The boom of a syringe-driven excavator arm is a pair of these bars, side by side.

- Three 2 mm steel rods cross each bar on one straight line: the tower pivot at 0, the lifting cylinder at 79 mm and the stick pivot at 117 mm. All must turn freely.
- At a hard push, the cylinder presses on the pair with 15 N square to that line, and the end rods resist.
- A syringe's finger flange swings close by. Between 40 and 75 mm, stay within 9 mm of the line.
- Beyond the stick pivot there is 18 mm of free room.
- The layers on the rods leave 2.5 mm for each bar's thickness.
- Handled by children, indoors. 40,000 a year.
- The bar comes in the kit's press-out sheet, held at its edges by three small bridges.

Bending peaks at the middle rod. The stick pivot resists with 15 x 79 / 117 = 10 N, or 5 N a bar, over 38 mm: 190 N mm. A bar 14.5 mm deep and 2.5 mm thick, less the hole, has 87 mm³ of section modulus, so the stress is about 2.2 MPa. Plywood carries that easily.

The depth also leaves more than 1.5 mm to the 9 mm limit set by the flange. The bar runs 6 mm past each end rod, which leaves 4.85 mm of wood beyond the hole.

The holes are 2.3 mm, giving 0.3 mm of running play without bushes. The outline is a plain rectangle with 3 mm corners, the same either way up, so a pupil can't fit it upside down. It is laser-cut.

CAD program (CadQuery, mm):

```python
"""Boom bar."""

import math

import cadquery as cq

PLY = 2.5  # basswood craft plywood
CORNER_R = 3
NIB_R = 0.2  # the stubs that the sheet's bridges leave on the outline, near the points below
BOOM_NIBS = [(-25, 7), (-105, 7), (-65, -7)]
ROD_D = 2
PIVOT_HOLE = ROD_D + 0.3  # running play
BOOM_L, BOOM_PIN, BOOM_W, BOOM_END = 117, 79, 14.5, 6


def on_edge(points):
    """The points of the outline that lie nearest to the given ones."""
    return [(x, math.copysign(BOOM_W / 2, y)) for x, y in points]


bar = (
    cq.Workplane("XY")
    .center(-BOOM_L / 2, 0)
    .rect(BOOM_L + 2 * BOOM_END, BOOM_W)
    .extrude(PLY)
    .edges("|Z")
    .fillet(CORNER_R)
    .faces(">Z")
    .workplane(origin=(0, 0, 0))
    .pushPoints([(0, 0), (-BOOM_PIN, 0), (-BOOM_L, 0)])
    .hole(PIVOT_HOLE)
)
nibs = cq.Workplane("XY").pushPoints(on_edge(BOOM_NIBS)).circle(NIB_R).extrude(PLY)

result = bar.union(nibs)
```
